Design the fixed core of an outrunner motor that lifts a drone. Datum: the foot plane, z = 0, on the motor's axis.
- Bearings: two 6004 (20 x 42 x 12) at z = 3 to 15 and 33 to 45. The upper outer ring pushes up with 520 N. A DIN 472 circlip, 42 x 1.75, shuts them in from below.
- Stator stack: bore 106, from z = 17 to 41.85, with an inward key 3 wide and 1 high. It is glued on and reacts 31 N m.
- Mount: a 50 mm bore centres the motor, up to 3 mm deep. Four M5 screws come from below at radius 46, at 60, 120, 240 and 300 degrees.
- The rotor turns above z = 48.5; a hub of 27 mm passes down to the upper bearing. Coils start at radius 57.
- Cooling air must rise through the part.
- Wet, -20 to 50 °C. 8,000 a year.

Bearings and stack must share one axis, and air must pass between them. That gives a tube and a ring joined by spokes, which die casting in A380 forms in one shot at this volume.

Twelve spokes, 3 mm thick at their foot, run from z = 12 to 36. Twelve short fins between them give the coils' heat to the rising air.

The lift ends on a lip above the upper bearing, 2.5 mm thick with a 36 mm opening. Its shear is 520 / (π × 42 × 2.5) = 1.6 MPa. Both bearing seats, the 49.96 mm pilot and the feet are turned in one holding, so they run true to each other.

The stack sits on a 105.96 mm seat against a shoulder at z = 17. At 31 N m the glue sees only 0.07 MPa; the cast keyway fixes the angle. The shoulder ends at radius 55.5, clear of the coils. Each foot has 12 mm of M5 thread.

The part in FreeCAD (millimetres):

```python
"""Stator carrier."""

import math
import FreeCAD as App
import Part
from FreeCAD import Vector

DRAFT = 1.5  # die castings
STOCK = 0.5  # left on cast faces that are machined
LEAD = 0.5  # lead-in chamfers
PITCH = {3: 0.5, 4: 0.7, 5: 0.8, 6: 1.0, 8: 1.25}
STATOR_BORE = 106
STACK_Z = 17
KEY_W, KEY_H = 3, 1
MAGNET_H = 25
GLUE = 0.04
BEARING_D, BEARING_W, BEARING_Z = 42, 12, (3, 33)  # 6004-2RS
BEARING_TOP = BEARING_Z[1] + BEARING_W
CIRCLIP_D, CIRCLIP_T, CIRCLIP_GROOVE, CIRCLIP_PLAY = 44.5, 1.75, 1.85, 0.2  # DIN 472 for a 42 bore
TUBE_D, PILOT_H, LIP_D, TUBE_TOP = 50, 2.5, 36, 47.5
FLANGE_D, FLANGE_Z, SPOKES, SPOKE_TOP = 111, 12, 12, 36
FOOT_R, FOOT_ANGLES = 46, (60, 120, 240, 300)
ORIGIN, X, Z = Vector(0, 0, 0), Vector(1, 0, 0), Vector(0, 0, 1)


def tan(degrees):
    return math.tan(math.radians(degrees))


def polar(r, degrees):
    return Vector(r * math.cos(math.radians(degrees)), r * math.sin(math.radians(degrees)), 0)


def turned(*profile):
    """A solid of revolution about z from (radius, z) corners."""
    points = [Vector(r, 0, z) for r, z in profile]
    return Part.Face(Part.makePolygon(points + points[:1])).revolve(ORIGIN, Z, 360)


def rectangle(x, z, length, width, radius=0):
    """A rectangular wire around (x, 0, z), with rounded corners if radius is given."""
    a, b = length / 2, width / 2
    if not radius:
        corners = [(a, -b), (a, b), (-a, b), (-a, -b), (a, -b)]
        return Part.makePolygon([Vector(x + i, j, z) for i, j in corners])
    arcs = []
    for i, j, start in ((1, -1, -90), (1, 1, 0), (-1, 1, 90), (-1, -1, 180)):
        centre = Vector(x + i * (a - radius), j * (b - radius), z)
        arcs.append([centre + polar(radius, start + turn) for turn in (0, 45, 90)])
    edges = []
    for n, arc in enumerate(arcs):
        edges.append(Part.Arc(*arc).toShape())
        edges.append(Part.LineSegment(arc[2], arcs[(n + 1) % 4][0]).toShape())
    return Part.Wire(edges)


def drafted(x, z0, z1, length, width, draft, radius=0):
    """A rectangular block around (x, 0) that narrows from z0 to z1."""
    inset = abs(z1 - z0) * tan(draft)
    start = rectangle(x, z0, length, width, radius)
    end = rectangle(x, z1, length - 2 * inset, width - 2 * inset, radius - inset if radius else 0)
    return Part.makeLoft([start, end], True, True)


def tapped(m, thread, depth):
    """A blind tapped hole from z = 0 down."""
    core = (m - PITCH[m]) / 2
    return turned((0, 0), (m / 2, 0), (m / 2, -thread), (core, -thread), (core, -depth), (0, -depth - core * tan(20)))


MOTOR_FEET = [polar(FOOT_R, a) for a in FOOT_ANGLES]
FOOT_TAP = (5, 12, 15)


def stator_carrier_casting():
    top, seat, tube = STACK_Z + MAGNET_H, STATOR_BORE / 2, TUBE_D / 2
    carrier = turned((0, -PILOT_H - STOCK), (tube + 0.3, -PILOT_H - STOCK), (tube + 0.7, FLANGE_Z), (tube - 0.3, TUBE_TOP), (0, TUBE_TOP))
    parts = [turned((seat - 2.9, FLANGE_Z), (FLANGE_D / 2 + 0.6, FLANGE_Z), (FLANGE_D / 2 + 0.4, STACK_Z + STOCK), (seat + 0.8, STACK_Z + STOCK),
                    (seat + 0.3, top), (seat - 2, top))]

    # spokes, and short cooling fins between them
    spoke = drafted(38, FLANGE_Z, SPOKE_TOP, 29, 3, DRAFT)
    fin = drafted(47.4, FLANGE_Z, SPOKE_TOP, 11, 2.6, DRAFT, 1.2)
    for i in range(SPOKES):
        parts.append(spoke.rotated(ORIGIN, Z, i * 360 / SPOKES))
        parts.append(fin.rotated(ORIGIN, Z, (i + 0.5) * 360 / SPOKES))

    # backs the keyway
    parts.append(drafted(seat - 2.5, FLANGE_Z, top, 5, KEY_W + 6, DRAFT, 1.2))

    foot = turned((0, -STOCK), (4.8, -STOCK), (5.2, FLANGE_Z), (5, STACK_Z + 1), (0, STACK_Z + 1))
    parts += [foot.translated(p) for p in MOTOR_FEET]
    carrier = carrier.fuse(parts).removeSplitter()

    foot_core = turned((0, -STOCK), (1.95, -STOCK), (1.55, FOOT_TAP[2] - 1), (0, FOOT_TAP[2] - 1))
    carrier = carrier.cut([foot_core.translated(p) for p in MOTOR_FEET])
    core = BEARING_D / 2 - 0.3
    carrier = carrier.cut(turned((0, -PILOT_H - STOCK), (core, -PILOT_H - STOCK), (core - 1.2, BEARING_TOP - STOCK), (LIP_D / 2 + 0.2, BEARING_TOP - STOCK),
                                 (LIP_D / 2, TUBE_TOP), (0, TUBE_TOP)))

    # keyway
    carrier = carrier.cut(drafted(seat + 1.2, top, top - MAGNET_H, 2 * KEY_H + 3.3, KEY_W + 0.8, 0.7))
    return carrier.removeSplitter()


CIRCLIP_Z = BEARING_Z[0] - CIRCLIP_PLAY - CIRCLIP_T

top, seat, tube, bore = STACK_Z + MAGNET_H, (STATOR_BORE - GLUE) / 2, TUBE_D / 2 - 0.02, BEARING_D / 2
carrier = stator_carrier_casting()
carrier = carrier.common(turned((0, -PILOT_H), (tube - LEAD, -PILOT_H), (tube, LEAD - PILOT_H), (tube, 0), (FLANGE_D / 2, 0), (FLANGE_D / 2, STACK_Z),
                                (seat, STACK_Z), (seat, top - LEAD), (seat - LEAD, top), (seat - LEAD, TUBE_TOP), (0, TUBE_TOP)))
carrier = carrier.cut(turned((0, -PILOT_H), (bore + LEAD, -PILOT_H), (bore, LEAD - PILOT_H), (bore, BEARING_TOP), (0, BEARING_TOP)))
carrier = carrier.cut(Part.makeCylinder(CIRCLIP_D / 2, CIRCLIP_GROOVE, Vector(0, 0, CIRCLIP_Z)))
foot_hole = tapped(*FOOT_TAP).rotated(ORIGIN, X, 180)
carrier = carrier.cut([foot_hole.translated(p) for p in MOTOR_FEET])

result = carrier.removeSplitter()
Part.show(result)
```
